Two S-shaped posts carry a control box above a truck. Each post is a 12 mm steel plate, 128 mm wide, which is weak sideways and leaves its cables in the open. Add a part along its inner face that cures both. Heights are from the truck's deck.
- The post's middle line rises upright, leans back 25° from 243 mm, and turns upright again at 539 mm, 138 mm further back. Both bends have a 350 mm radius.
- The part is welded to the post and keeps to its front edge.
- Four leads of up to 6 mm climb from the deck into the box, whose floor is 597 mm up. At each post's front edge the box has a notch 44 mm wide, 41 mm deep from the post's inner face and open up to 657 mm.
- Someone may push the box sideways with 300 N, shared by the posts, 786 mm up.
- Required: 240 a year, the same part for both posts.

A closed section does both jobs. Sideways, the plate alone has a second moment of 18,000 mm⁴; a 40 x 40 x 2 mm square tube, with its rounded corners, adds 69,000 mm⁴ before the weld makes them work together. Half the push, 150 N at 786 mm, bends the tube alone at 34 MPa. Inside, 36 x 36 mm leaves ample room to pull in four leads with their plugs off.

The tube is S235, bent twice to follow the post. It runs flush with the front edge, 44 mm ahead of the post's middle line, so its own bends differ: 394 mm below and 306 mm above. Both are over seven times the tube's width, which keeps the thin wall from folding.

It starts on the deck and ends at 655 mm, 58 mm inside the box, so the leads stay covered all the way. Both bends lie in one plane, so one part fits either post.

CAD program (CadQuery, mm):

```python
"""Post tube. z is the height above the floor, with the deck at 917; the front is toward -x."""

from math import cos, radians, sin, tan
import cadquery as cq

FRAME_TOP = 909
DECK_T = 8
DECK_TOP = FRAME_TOP + DECK_T
POST_X = -388
POST_SHIFT = 138
POST_W = 128
POST_KNEE = 1160
POST_ANGLE = 25
POST_R = 350
TUBE, TUBE_T, TUBE_TOP = 40, 2, 1572

POST_RISE = POST_SHIFT / tan(radians(POST_ANGLE))
TUBE_OFFSET = (POST_W - TUBE) / 2


def post_line(foot, top, ahead):
    """The S of a post, so far ahead of its middle line."""
    angle = radians(POST_ANGLE)
    across, up = 1 - cos(angle), sin(angle)
    reach = POST_R * tan(angle / 2)
    x0, x1 = POST_X - ahead, POST_X + POST_SHIFT - ahead
    bend_start, bend_end = POST_KNEE - reach, POST_KNEE + POST_RISE + reach
    r0, r1 = POST_R + ahead, POST_R - ahead
    return (
        cq.Workplane("XZ")
        .moveTo(x0, foot)
        .lineTo(x0, bend_start)
        .tangentArcPoint((r0 * across, r0 * up))
        .lineTo(x1 - r1 * across, bend_end - r1 * up)
        .tangentArcPoint((x1, bend_end), relative=False)
        .lineTo(x1, top)
        .wire()
    )


path = post_line(DECK_TOP, TUBE_TOP, TUBE_OFFSET)
foot_plane = cq.Plane(origin=(POST_X - TUBE_OFFSET, 0, DECK_TOP))
outside = cq.Sketch().rect(TUBE, TUBE).vertices().fillet(2 * TUBE_T)
inside = cq.Sketch().rect(TUBE - 2 * TUBE_T, TUBE - 2 * TUBE_T).vertices().fillet(TUBE_T)

bore = cq.Workplane(foot_plane).placeSketch(inside).sweep(path)
tube = cq.Workplane(foot_plane).placeSketch(outside).sweep(path).cut(bore)

result = tube
```
